Inside a hollow robot joint, one shaft links motor, gear input, brake and encoder at up to 2000 rpm. Positions count from the front face of its rear ball bearing (25 x 37 x 7 mm), forward positive. The gear's wave generator has a 36 mm bore from 43 to 66 mm, closed by a step at 66, and a 4 mm keyway; it has its own bearings. The magnet rotor has a 34 mm bore and lies from 7 to 37 mm. Behind the bearing, a brake disc must float lengthwise from -7.3 to -25 mm in a 24 mm bore with two flats 22.28 mm apart. An encoder ring of 22 mm bore follows, to -30.5 mm. A 17 mm tube runs through everything at another speed. Torque reaches 5.1 Nm; 80 a year.

Five seats share one axis, so their runout decides the shaft. I let the diameters fall steadily to the rear: 36, 34, 27.5, 25, 24 and 22 mm. All can then be turned from 42CrMo4 in one chucking.

The 27.5 mm shoulder sets the bearing, which alone locates the shaft lengthwise. The front slides in the wave generator and stops 0.5 mm short of its step, so tolerances cannot load the two sets of bearings against each other. A 4 x 10 mm key seat, 2.5 mm deep, drives the generator.

Flats 22.2 mm apart let the brake disc slide. They are wider than the encoder's 21.96 mm seat, so that seat stays round.

The 18 mm bore clears the tube by 0.5 mm all round and leaves walls of about 2 mm at the rear. Even there, 5.1 Nm would give less than 5 N/mm² of shear.

CAD program (build123d, mm):

```python
"""Large rotor shaft. +Z points forward; the front face of the rear ball bearing lies at Z = -91."""

import math
from dataclasses import dataclass
from functools import cache
from build123d import *

LEAD_IN = 0.5
SLIP = 0.04
TIGHT = 0.01  # is added to a journal: k5 in a bearing
WAVE_KEY, WAVE_KEY_DEPTH = (4, 10), 2.5  # DIN 6885 key of the wave generator
END_FLOAT = 0.5  # the rear bearing alone locates a rotor shaft: its front end slides in the wave generator, this far from the step
BOARD_T = 2
STANDOFF = 10
LEAD_ANGLE = 150


@dataclass(frozen=True)
class Knuckle:
    """A cast housing: a barrel along -Z from its front face, and a neck along +X."""

    d: float
    wall: float
    to_neck: float  # from the front face to the neck's axis
    length: float
    corner: float
    cap_d: float
    crown: float
    blend: float
    neck_d: float
    to_mouth: float  # from the barrel's axis to the neck's mouth


@dataclass(frozen=True)
class Socket:
    """A bore that takes the next link's spigot, with countersunk radial screws and a radial dowel of the same size."""

    outside: float
    bore: float
    spigot_wall: float
    screw: float
    screw_length: float
    screws: int


@dataclass(frozen=True)
class Size:
    """One size of joint; Z runs from the housing's front face toward the output. All of it lies inside."""

    name: str
    shell: Knuckle
    socket: Socket
    gear_d: float  # the strain wave gear's flange
    gear_t: float
    gear_pcd: float
    gear_screw: tuple  # diameter, length, count
    gear_length: float
    body_d: float  # gear body and stator
    out_d: float
    out_pcd: float
    out_screw: tuple
    web: float  # of the output flange
    ring_t: float  # of the housing's shoulder
    motor_wall: float
    stator_l: float
    rotor_d: float
    hub_d: float  # the shaft in the wave generator
    bearing: tuple  # bore, outside, width, inner ring's outside
    tube: tuple  # the cable tube's outside and bore
    brake: tuple  # diameter, thickness, screw circle, screw, screw length
    ring_seat: float  # of the motor's encoder ring on the shaft
    motor_lead: float  # the diameter of each of its three wires
    neck_way: float  # how far from the axis the leads turn into the neck

    z_gear = property(lambda j: -j.gear_screw[0] - 1)
    z_flange = property(lambda j: j.z_gear - j.gear_t)
    z_shoulder = property(lambda j: j.z_flange - j.gear_screw[0])
    z_stator = property(lambda j: -j.gear_length - 3 - j.stator_l)
    z_wall = property(lambda j: j.z_stator - 2)
    z_bearing = property(lambda j: j.z_wall - 2)
    z_brake = property(lambda j: j.z_bearing - j.bearing[2])
    z_posts = property(lambda j: j.z_brake - j.brake[1])
    z_board = property(lambda j: j.z_posts - STANDOFF)
    motor_d = property(lambda j: j.body_d + 2 * j.motor_wall)
    shoulder_d = property(lambda j: j.motor_d + 2)
    collar_d = property(lambda j: (j.socket.outside + j.socket.bore) / 2)
    lead_at = property(lambda j: polar(j.body_d * 0.4 + 1, LEAD_ANGLE))
    z_plugs = property(lambda j: j.z_board - BOARD_T)
    flats = property(lambda j: j.ring_seat + 0.2)  # across the two that drive the brake disc
    pin = property(lambda j: (j.gear_screw[0], 2 * j.web, j.gear_screw[0] - 1))  # head, length, shank: one diamond pin clocks both housings on the gear, and one the flange
    case_pin_at = property(lambda j: (j.gear_pcd / 2, 0))
    out_pin_angle = property(lambda j: 180 / j.out_screw[2])
    out_pin_at = property(lambda j: polar(j.out_pcd / 2, j.out_pin_angle))


LARGE = Size("Large", Knuckle(170, 6, 95, 180, 60, 96, 6, 6, 170, 102), Socket(170, 156, 10, 5, 16, 12),
             gear_d=142, gear_t=17, gear_pcd=132, gear_screw=(5, 30, 12), gear_length=48, body_d=110,
             out_d=104, out_pcd=84, out_screw=(8, 20, 12), web=8, ring_t=12, motor_wall=4, stator_l=36, rotor_d=70,
             hub_d=36, bearing=(25, 37, 7, 28.8), tube=(17, 14), brake=(80, 18, 70, 4, 25), ring_seat=22, motor_lead=2.4, neck_way=70)


def polar(radius, angle):
    return radius * math.cos(math.radians(angle)), radius * math.sin(math.radians(angle))


def outline(points, plane=Plane.XY):
    """A face through points (u, v); a third number rounds that corner."""
    with BuildSketch() as sketch:
        with BuildLine():
            Polyline(*[p[:2] for p in points], close=True)
        make_face()
        for radius in {p[2] for p in points if len(p) > 2}:
            spots = [p for p in points if p[2:] == (radius,)]
            fillet([v for v in sketch.vertices() if any(math.dist(p[:2], (v.X, v.Y)) < 1e-6 for p in spots)], radius)
    return plane * sketch.sketch


def turned(points):
    """A half section (diameter, z), to be revolved about Z."""
    return outline([(p[0] / 2, *p[1:]) for p in points], Plane.XZ)


def outward(radius, z, angle=0):
    """A place on a cylinder about Z, with its own Z outward."""
    return Rot(0, 0, angle) * Pos(radius, 0, z) * Rot(0, 90, 0)


def shaft_steps(j):
    """Each diameter and where it ends: wave generator, rotor, shoulder, bearing, brake hub, encoder ring."""
    journal = j.bearing[0]
    return [(j.hub_d - SLIP, -j.gear_length - 6), (j.hub_d - 2 - SLIP, j.z_stator + 1), (journal + 2.5, j.z_bearing), (journal + TIGHT, j.z_brake + 0.2),
            (journal - 1 - SLIP, j.z_posts - 0.5), (j.ring_seat - SLIP, j.z_posts - 5.5)]


def rotor_shaft_section(j):
    front, hole, points = j.z_flange - 2 - END_FLOAT, j.tube[0] + 1, []
    start = front - LEAD_IN
    steps = shaft_steps(j)
    for (d, end), (next_d, _) in zip(steps, steps[1:] + [(hole, None)]):
        points += [(d, start), (d, end + 0.3)] + [(d - 0.6, end)] * (d - next_d > 1.5)
        start = end
    return [(hole, front), (j.hub_d - 2 * LEAD_IN, front), *points, (hole, start)]


def wave_key_seat(j):
    return outward(j.hub_d / 2 - WAVE_KEY_DEPTH, WAVE_KEY[1] / 2 - 2 - j.gear_length)


def rotor_shaft(j):
    """A key drives the wave generator, and the brake disc floats on two flats."""
    z_flats = shaft_steps(j)[3][1]
    with BuildPart() as shaft:
        revolve(turned(rotor_shaft_section(j)), Axis.Z)
        with BuildSketch(Plane(wave_key_seat(j))):
            SlotOverall(*WAVE_KEY[::-1])
        extrude(amount=WAVE_KEY[0], mode=Mode.SUBTRACT)
        with Locations((0, 0, z_flats)), PolarLocations(j.flats / 2, 2):
            Box(j.hub_d, j.hub_d, z_flats - j.z_board, align=(Align.MIN, Align.CENTER, Align.MAX), mode=Mode.SUBTRACT)
    return shaft.part


@cache
def make_large_rotor_shaft():
    return rotor_shaft(LARGE)


result = make_large_rotor_shaft()
```
